Coolant spray must be kept out between a cable receptacle and the flat plastic seat on which two M2 screws hold it. The receptacle touches the seat with a raised land, 16 x 14.4 mm and 1.1 mm high; round the land its flange reaches out to 20.6 x 19 mm. The seal lies in the step so formed, so its squeezed height is 1.1 mm once the land seats. It is fitted by hand, sees oil mist and up to about 100 °C, and should survive the receptacle being taken off now and then. One goes into each of 100,000 motors a year.

The land sets the squeezed height at 1.1 mm, so the screws can't crush the seal and I only have to choose its free section. At 1.4 mm thick it is squeezed by 0.3 mm, about a fifth, which suits a static rubber seal.

Rubber doesn't shrink when pressed, it spreads. The step is 2.3 mm wide and holds 2.3 × 1.1 = 2.5 mm² of section. A frame 1.8 mm wide with well-rounded edges has 2.2 mm², so it fits with room to bulge, and the land can still seat. The opening is 16.4 x 14.8 mm, 0.2 mm clear of the land on each side, so it drops on by hand without stretching.

NBR withstands the oil; the heat is near its limit for long life. The frame is pressed and cured in a two-part mould that parts midway between the sealing faces, so the flash line stays off both.

The part in OpenSCAD (millimetres):

```openscad
// Receptacle gasket. A frame of rounded section, drawn free; the screws squeeze it by a fifth, until the receptacle's land seats.

$fn = 96;

SHROUD_R = 1.6;
LAND = [16, 14.4, 1.1];
GASKET_W = 1.8;
GASKET_T = 1.4;
GASKET_PLAY = 0.2;
CAP_WALL = 0.9;

length = LAND[0] + 2 * GASKET_PLAY;
width = LAND[1] + 2 * GASKET_PLAY;
outer_r = SHROUD_R + CAP_WALL;
inner_r = 0.8;
edge_r = 0.45 * GASKET_T;

// Centres of the corner arcs, in the +x +y quadrant
outer_c = [length / 2 + GASKET_W - outer_r, width / 2 + GASKET_W - outer_r];
inner_c = [length / 2 - inner_r, width / 2 - inner_r];

// Section of the frame at a corner: [arc centre, radius, z]
steps = $fn / 4;
section = [
    for (q = [0:3], i = [0:steps])
        let (
            a = -90 + 90 * q + 90 * i / steps,
            outer = q < 2,
            top = q == 1 || q == 2
        )
        [
            outer ? outer_c : inner_c,
            (outer ? outer_r - edge_r : inner_r + edge_r) + edge_r * cos(a),
            (top ? GASKET_T - edge_r : edge_r) + edge_r * sin(a)
        ]
];

// Directions around the frame: [quadrant signs, angle]
quadrants = [[1, 1], [-1, 1], [-1, -1], [1, -1]];
path = [
    for (q = [0:3], i = [0:steps])
        [quadrants[q], 90 * q + 90 * i / steps]
];

module frame() {
    n = len(section);
    m = len(path);
    polyhedron(
        points = [
            for (p = path, s = section)
                [
                    p[0][0] * s[0][0] + s[1] * cos(p[1]),
                    p[0][1] * s[0][1] + s[1] * sin(p[1]),
                    s[2]
                ]
        ],
        faces = [
            for (i = [0:m - 1], j = [0:n - 1])
                let (
                    a = i * n + j,
                    b = i * n + (j + 1) % n,
                    c = ((i + 1) % m) * n + (j + 1) % n,
                    d = ((i + 1) % m) * n + j
                )
                each [[a, b, c], [a, c, d]]
        ],
        convexity = 4
    );
}

frame();
```
